A frameless motor turns the spindle of a wafer prealigner. This part carries the motor's magnet ring on the shaft. Heights are in mm down from the lower bearing's underside.
- Shaft: 12 mm. A key, 3 wide, stands 1.2 proud of it from 3 to 13. The part is slid on from below, over the key.
- Bearing: its inner ring is 17.1 across, and the outer ring and seal begin at 17.2. They mustn't be touched.
- The bearing's housing, bore 28, reaches down to 2.
- Magnet ring: smooth bore of 26, 16 high, from 7 to 23.
- A lock nut presses at 23. Its thrust must reach the inner ring through this part.
- Torque: 0.34 N m at most, at 60 rpm.
- It works in a cleanroom and can't be reached for service.
- 60 are made a year.

Between nut and bearing this hub is a spacer, 23 mm long, so one nut clamps both hub and inner ring. Its nose is 17 mm wide and touches only that ring. The nose is 3 mm high, which keeps the 29 mm collar 1 mm below the bearing's housing.

The collar is the stop for the magnet ring, which is bonded on a 25.95 mm seat. The bond carries little: 0.34 / 0.013 = 26 N on π x 26 x 16 = 1,300 mm², or 0.02 MPa.

The keyway runs through the whole length, as the nose must pass over the key. A broach can then be pushed straight through. It leaves 0.9 mm of wall in the nose, at the keyway's corners. The key takes 0.34 / 0.006 = 57 N, and on 1.2 x 7 mm that is 6.8 MPa.

Stainless steel 303 turns easily and needs no plating that could flake; it is passivated.

The part in CadQuery (millimetres):

```python
"""Rotor hub. Carries the magnet ring, and passes the lock nut's thrust to the lower inner ring.

z = 0 is the face on the lock nut, and z rises to the bearing's underside at 23.
The constants that end in _Z are heights above the prealigner's foot.
"""

import cadquery as cq

BOND = 0.05  # play of a bonded seat
EDGE = 0.5  # chamfer on handled edges and lead-ins
LOWER_BEARING = (12, 28, 8)  # 6001-2RS
LOWER_BEARING_Z = 76
KEY_W = 3
KEYWAY_R = LOWER_BEARING[0] / 2 + 1.4  # its floor in the hub
STATOR_H = 14
ROTOR_BORE = 26
ROTOR_H = 16
STATOR_Z = 54
ROTOR_Z = STATOR_Z - (ROTOR_H - STATOR_H) / 2
HUB_COLLAR_D, HUB_NOSE_D, HUB_NOSE_H = 29, 17, 3


def half_section(points, z0=0):
    """Half the section of a turned piece, from (diameter, height) pairs; z0 becomes its origin."""
    return cq.Workplane("XZ").polyline([(d / 2, z - z0) for d, z in points]).close()


bore, seat, top = LOWER_BEARING[0], ROTOR_BORE - BOND, LOWER_BEARING_Z - ROTOR_Z
section = half_section([
    (bore, 0), (seat - 2 * EDGE, 0), (seat, EDGE), (seat, ROTOR_H), (HUB_COLLAR_D, ROTOR_H), (HUB_COLLAR_D, top - HUB_NOSE_H),
    (HUB_NOSE_D, top - HUB_NOSE_H), (HUB_NOSE_D, top), (bore + EDGE, top), (bore, top - EDGE)])
keyway = cq.Workplane("XY").box(KEYWAY_R, KEY_W, top, centered=(False, True, False))
hub = section.revolve(360, (0, 0, 0), (0, 1, 0)).cut(keyway)

result = hub
```
